A toothed rubber-like track must be held round its drive pulley by an idler that presses on its back. Design the idler; each robot has two, so 40,000 a year.

It runs on a fixed HDPE sleeve, 33 mm long. Zero is the face of the sleeve's flange. There the sleeve is 22.0 mm across, and it narrows by 0.6° a side away from the flange. A fixed rib of the chassis, 2.4 mm thick and some 26 mm long, crosses the sleeve's far end; its face lies at 29.8 mm and stops the idler there. The track is 27 mm wide and lies between 1.4 and 28.4 mm. Its back has a lug every 22 mm. Unloaded, the lugs' tips pass 17 mm from the idler's axis; push them 2.5 mm further out, which adds to the track's tension.

With the drive at its limit the track presses on the idler with about 125 N, at some 55 rpm, under water with fine sand and no grease. The idler goes on from the end away from the flange, before the sleeve is pushed onto the chassis.

The outer diameter follows from the track: 17 + 2.5 mm of radius makes 39 mm. The surface is smooth, since the lugs' tips roll on it and friction turns it.

It is 29 mm wide, which leaves 0.8 mm of end play between the flange and the rib. Midway between them, the 27 mm track stays on it with 1 mm to spare at each edge; with the idler against either one, 0.6 mm is left at the track's edge farther from it.

Acetal on HDPE runs wet without grease. The bore is 22.3 mm at the flange's end and tapers by the same 0.6° as the sleeve. It therefore bears over its whole width and not on one edge, at 125 N / (22 x 29 mm²) = 0.2 MPa. The 0.3 mm of play lets fine sand wash through.

Solid, the wheel would have more than 8 mm of plastic between bore and rim, which sinks and cools slowly. So it is moulded as a thin hub and a thin rim, each 2.1 to 2.5 mm, joined by a 2.4 mm web at mid-width. The mould parts at this web.

CAD program (build123d, mm):

```python
"""Guide wheel. Its bore tapers as its sleeve does, so that it bears over its whole width.
z = 0 is its end away from the sleeve's flange, 29.4 mm from the brief's zero, and z runs toward the flange."""

import math
from build123d import *

LONG_DRAFT = 0.6
TRACK_W = 27
GUIDE_D = 39
SLEEVE_D = 22
BUSH_PLAY = 0.3


def tan(degrees):
    return math.tan(math.radians(degrees))


def turned(*points):
    """A solid of revolution about z, from its half section: (radius, z), or (radius, z, fillet) at a rounded corner."""
    section = Face(Wire.make_polygon([(r, 0, z) for r, z, *_ in points]))
    for r, z, rounding in (point for point in points if len(point) == 3):
        section = section.fillet_2d(rounding, section.vertices().sort_by_distance((r, 0, z))[:1])
    return Solid.revolve(section, 360, Axis.Z)


GUIDE_W = TRACK_W + 2

r, w = GUIDE_D / 2, GUIDE_W
bore, less = (SLEEVE_D + BUSH_PLAY) / 2, w * tan(LONG_DRAFT)
with BuildPart() as wheel:
    add(turned(
        (bore - less, 0), (bore + 1.9, 0), (bore + 2.1, w / 2 - 1.2), (r - 2.5, w / 2 - 1.2), (r - 2.3, 0), (r - 0.2, 0), (r, w / 2),
        (r - 0.2, w), (r - 2.3, w), (r - 2.5, w / 2 + 1.2), (bore + 2.3, w / 2 + 1.2), (bore + 2.1, w), (bore + 0.4, w), (bore, w - 0.4)))

result = wheel.part
```
